At the back of a mobile robot, a panel holds what the user plugs in and switches: a charging socket (M22 neck, 29 mm collar), a main switch (M22, 30 mm collar), a pendant socket (M16, 21 mm collar), and a brake release button and selector (M12, 17 mm collars).

Heights are from the floor, y from the robot's middle. The panel stands on the floor plate at z 36, against two upright posts 10 mm wide, centred on y −13 and 43, tapped M4 at z 62 and 144. It looks out through a slot in the skirt from y −20 to 50, up to z 160, its upper corners rounded to 10 mm. The necks take panels up to 5 mm thick. Feet and trolleys will hit the main switch now and then. We build 20 a year.

Kicks decide the material: 3 mm DC01 steel, laser-cut and painted, screwed to both posts so that a blow on the switch goes into them on either side.

The plate is 66 × 120 mm, which leaves 2 mm to the slot at each side and 4 mm above. Its corners are rounded to 2 mm, and clear the slot's rounded upper corners by 0.8 mm. Everything is centred on y 15, midway between the posts, so the necks and nuts stay clear of them. From below come the charging socket at z 54, the pendant socket at 82, the two M12 parts side by side at 107, and the main switch at 135. The collars then stand at least 3 mm apart. The switch is on top, where it is found first, and close to the upper screws at z 144. Holes are 0.2 to 0.3 mm over the necks: 22.3, 16.2 and 12.2 mm.

The part in build123d (millimetres):

```python
"""Plug panel."""

from build123d import *

X = Vector(1, 0, 0)
Z = Vector(0, 0, 1)


def grid(us, vs):
    return [(u, v) for u in us for v in vs]


def shifted(points, du, dv):
    return [(u + du, v + dv) for u, v in points]


def both(value):
    return (-value, value)


CLEAR = {3: 3.4, 4: 4.5, 5: 5.5, 6: 6.6, 8: 9}  # clearance holes, ISO 273 medium
FLOOR_Z = 26
FLOOR_T = 10
FLOOR_TOP = FLOOR_Z + FLOOR_T
PANEL_X = 281
PANEL_Y = 15
PANEL_W = 66
PANEL_T = 3
PANEL_TOP = 156
PANEL_POST = (16, 10)  # a post behind each edge of the panel takes a kick on the main switch
PANEL_POSTS = shifted(grid([PANEL_X - PANEL_T - PANEL_POST[0] / 2], both((PANEL_W - PANEL_POST[1]) / 2)), 0, PANEL_Y)
PANEL_SCREW_ZS = (62, 144)
PANEL_SCREWS = grid([y for _, y in PANEL_POSTS], PANEL_SCREW_ZS)
CHARGE_AT, PLUG_AT, SWITCH_AT = (PANEL_Y, 54), (PANEL_Y, 82), (PANEL_Y, 135)
RELEASE_AT, SELECTOR_AT = shifted(grid(both(11), [107]), PANEL_Y, 0)
FOOTED = (Align.CENTER, Align.CENTER, Align.MIN)
CUT = Mode.SUBTRACT


def at_x(x, points):
    return [(x, y, z) for y, z in points]


def facing(points, out):
    return [Plane(origin=point, z_dir=out).location for point in points]


def holes(points, d, depth, out=Z):
    """Holes into a face that looks along out."""
    with Locations(*facing(points, -out)):
        Cylinder(d / 2, depth, align=FOOTED, mode=CUT)


def patch(us, vs, radius=0, mode=Mode.ADD):
    """A rectangle in a sketch, from its edges."""
    with Locations(((us[0] + us[1]) / 2, (vs[0] + vs[1]) / 2)):
        size = abs(us[1] - us[0]), abs(vs[1] - vs[0])
        RectangleRounded(*size, radius, mode=mode) if radius else Rectangle(*size, mode=mode)


with BuildPart() as panel:
    with BuildSketch(Plane.YZ.offset(PANEL_X)):
        patch((PANEL_Y - PANEL_W / 2, PANEL_Y + PANEL_W / 2), (FLOOR_TOP, PANEL_TOP), 2)
    extrude(amount=-PANEL_T)
    holes(at_x(PANEL_X, PANEL_SCREWS), CLEAR[4], PANEL_T, X)
    holes(at_x(PANEL_X, (CHARGE_AT, SWITCH_AT)), 22.3, PANEL_T, X)  # 22 mm panel hole
    holes([(PANEL_X, *PLUG_AT)], 16.2, PANEL_T, X)
    holes(at_x(PANEL_X, (RELEASE_AT, SELECTOR_AT)), 12.2, PANEL_T, X)

result = panel.part
```
